In an electric cylinder the ball screw's free end lies inside the hollow rod. Something must keep that end centred while the rod slides over it.
- Screw tip: 10 mm journal, 20.3 mm long between a shoulder and a retaining clip.
- Rod: stainless tube, 20 mm bore.
- The screw turns at up to 3,840 rpm; the rod slides at 320 mm/s over 100 mm and does not turn.
- The load is only the screw's own runout and weight.
- Air and grease must get past, since the space ahead of the tip changes with every stroke.
- 0 to 60 °C, greased when assembled.

The part sees two motions, turning inside and sliding outside, under almost no load. A plain acetal bush does both against steel without a rolling bearing. It is turned from bar.

It is 20 mm long, which leaves 0.3 mm of end play between shoulder and clip. The bore is 10.1 mm and the outside 19.7 mm, so the tip can move about 0.2 mm from centre. The outside play also covers heat: from 20 to 60 °C acetal grows about 19.7 × 0.00011 × 40 = 0.09 mm, well inside the 0.3 mm.

Four half-round flutes, 3 mm wide, run the full length of the outside. They add about 14 mm² for air and grease to the narrow gap around the bush, and still leave 3.3 mm of wall over the bore. The edges are broken by 0.5 mm, so that they do not scrape the grease off the tube.

The part in build123d (millimetres):

```python
"""Nose bearing. The flutes let air and grease pass it inside the rod."""

from build123d import *

EDGE = 0.5  # edge break and lead-in
NOSE_BEARING_BORE = 10.1
NOSE_BEARING_D = 19.7
NOSE_BEARING_L = 20
FLUTE_D = 3
FLUTES = 4
UP = (Align.CENTER, Align.CENTER, Align.MIN)


def section(points):
    """A half section from (diameter, z) corners, to be revolved about z."""
    with BuildSketch(Plane.XZ) as sketch:
        with BuildLine():
            Polyline(*[(d / 2, z) for d, z in points], close=True)
        make_face()
    return sketch.sketch


def ring(bore, outside, z0, z1, edge):
    """The half section of a ring with its four edges broken."""
    return section([(bore + 2 * edge, z0), (outside - 2 * edge, z0), (outside, z0 + edge), (outside, z1 - edge),
                    (outside - 2 * edge, z1), (bore + 2 * edge, z1), (bore, z1 - edge), (bore, z0 + edge)])


with BuildPart() as part:
    revolve(ring(NOSE_BEARING_BORE, NOSE_BEARING_D, 0, NOSE_BEARING_L, EDGE), Axis.Z)
    with PolarLocations(NOSE_BEARING_D / 2, FLUTES):
        Cylinder(FLUTE_D / 2, NOSE_BEARING_L, align=UP, mode=Mode.SUBTRACT)

result = part.part
```
